Housing for the gear train of a robot vacuum's side brush. Datum: the motor's axis and mounting face; u runs toward the output, v across, w into the gears, mm.

- Motor: 24.4 diameter, centring boss 10 x 2, two M2.5 threads at v ±8.
- Two gear clusters, 32.5 across the tips, on 2 mm pins at u 19.95 and 39.9, undersides at w 3 and 7.6.
- Output at u 59.85: 6 mm shaft toward -w, in two bushes of 10 mm outside diameter with 14 mm flanges that seat at w 4 and -8; output gear 32.5 across.
- A cover closes the housing at w 17.2. Its bosses reach in to w 12.2 and 16.8 and hold the far ends of the pins, which are 16 long and start at w 1 and 2.3.
- Chassis posts at (2, -22) and (55.85, -23), tops at w 15.2.
- Jammed brush: 0.1 N m, at a reach of 86.
- Hair and fine dust outside; a warm motor.
- Number needed: 60,000 a year.

A jam puts 0.1 N m / 86 mm = 1.2 N on the brush's tip, so strength isn't the issue; holding four axes in line is. One moulded ABS tub carries them all, parted at its rim. The pins' sockets, the motor's hole and the inner bush's seat come from a single mould half, which sets their distances. The outer bush's seat opens toward -w and comes from the other half, so tapered locks in the mould must keep the halves in line within 0.03 mm, or the output shaft leans.

The outline follows the gears, with 1.8 mm walls and about 0.8 mm round the tips. The floor is 2 mm, with a 10.1 mm hole that centres the motor's boss.

Bosses of different height set the two clusters' levels with 0.2 mm of play, and the cover's bosses hold the pins' far ends. The first pin stands only 1.8 mm deep in the tub, so it needs the cover to keep it upright. At the output a 14 mm tube holds the bushes at both ends. Short lands of 9.91 mm grip them, and the rest of each bore is drafted.

Two ears at the rim rest on the chassis posts, and three inner posts take the cover's screws. ABS softens near 95 °C, so a jammed motor must be switched off before it gets hot.

The part in CadQuery (millimetres):

```python
"""Brush case."""

from math import acos, cos, pi, radians, sin, tan
import cadquery as cq

MODULE, PINION_N, WHEEL_N = 0.7, 12, 45
STAGE = MODULE * (PINION_N + WHEEL_N) / 2
ARM_L = 3 * STAGE
PLANES = (3, 7.6, 12.2)
CASE_H, CASE_WALL = 17.2, 2
CASE_SCREWS = [(-12.6, 0), (2.5 * STAGE, 16.4), (2.5 * STAGE, -16.4)]
BRUSH_EARS = [(2, -22), (ARM_L - 4, -23)]
MOTOR_SCREW_V = 8
CLEAR = 3.3
SMALL_PILOT = 1.75


def case_outline(z, grow=0):
    """The outline round the motor, the first wheel and the output, drawn at z."""
    end, side = 16.2 + grow, 19 + grow
    lean = acos((end - side) / STAGE)
    mid = (lean + pi / 2) / 2
    on = lambda u, r, t: (u + r * cos(t), r * sin(t))
    return (
        cq.Workplane("XY", origin=(0, 0, z))
        .moveTo(*on(0, end, lean))
        .threePointArc((-end, 0), on(0, end, -lean))
        .lineTo(*on(STAGE, side, -lean))
        .threePointArc(on(STAGE, side, -mid), (STAGE, -side))
        .lineTo(ARM_L, -side)
        .threePointArc((ARM_L + side, 0), (ARM_L, side))
        .lineTo(STAGE, side)
        .threePointArc(on(STAGE, side, mid), on(STAGE, side, lean))
        .close()
    )


def tub(floor, grow=0, draft=0.7):
    """The outline at the case's rim, narrowing by draft down to the floor."""
    shrink = (CASE_H - floor) * tan(radians(draft))
    wires = [case_outline(floor, grow - shrink).val(), case_outline(CASE_H, grow).val()]
    return cq.Workplane(obj=cq.Solid.makeLoft(wires, True))


def peg(d, z0, z1, places=((0, 0),), draft=0):
    """Rounds of diameter d at z0 that run to z1, narrowing by draft."""
    high = abs(z1 - z0)
    base, way = cq.Vector(0, 0, z0), cq.Vector(0, 0, z1 - z0)
    if draft:
        solid = cq.Solid.makeCone(d / 2, d / 2 - high * tan(radians(draft)), high, base, way)
    else:
        solid = cq.Solid.makeCylinder(d / 2, high, base, way)
    return cq.Workplane("XY").pushPoints(places).eachpoint(lambda loc: solid.moved(loc))


def seat(body, d, u, floor, mouth, land):
    """Cut a straight land that grips or guides, and a drafted lead from there to the mouth."""
    step = floor + (land if mouth > floor else -land)
    return body.cut(peg(d, floor, step, [(u, 0)])).cut(peg(d, step, mouth, [(u, 0)], -0.55))


# The tub of a gear train: the motor's face, bosses for pins and screws, and the tube of the output's bushes.
pins = [(STAGE, PLANES[0] - 0.2, 1), (2 * STAGE, PLANES[1] - 0.2, 2.3)]
low, top = -8, 4
out = [(ARM_L, 0)]

case = (
    tub(0)
    .cut(tub(CASE_WALL, -1.8))
    .union(peg(4.6, CASE_H, CASE_WALL, CASE_SCREWS, -0.6))
    .union(peg(14, 0, low, out, 1))
    .union(peg(14, CASE_WALL, top, out, 1))
)
for u, face, _ in pins:
    case = case.union(peg(5.6, CASE_WALL, face, [(u, 0)], 1))

case = case.cut(peg(SMALL_PILOT + 0.1, CASE_H + 1, CASE_WALL, CASE_SCREWS, 0.52))
for u, _, end in pins:
    case = seat(case, 2.06, u, end, 8, 2)
case = seat(case, 9.91, ARM_L, low + 4, low, 1)
case = seat(case, 9.91, ARM_L, top - 4, top, 1)
case = (
    case.cut(peg(9, low, top, out, 0.6))
    .cut(peg(10.1, 0, CASE_WALL))
    .cut(peg(2.8, 0, CASE_WALL, [(0, MOTOR_SCREW_V), (0, -MOTOR_SCREW_V)]))
)

ears = (
    cq.Workplane("XY", origin=(0, 0, CASE_H - CASE_WALL))
    .pushPoints([(u, v + 2) for u, v in BRUSH_EARS])
    .slot2D(11, 7, 90)
    .extrude(CASE_WALL)
    .cut(case_outline(CASE_H - CASE_WALL, -1).extrude(CASE_WALL))
)
case = case.union(ears).cut(peg(CLEAR, CASE_H - CASE_WALL, CASE_H, BRUSH_EARS))

result = case
```
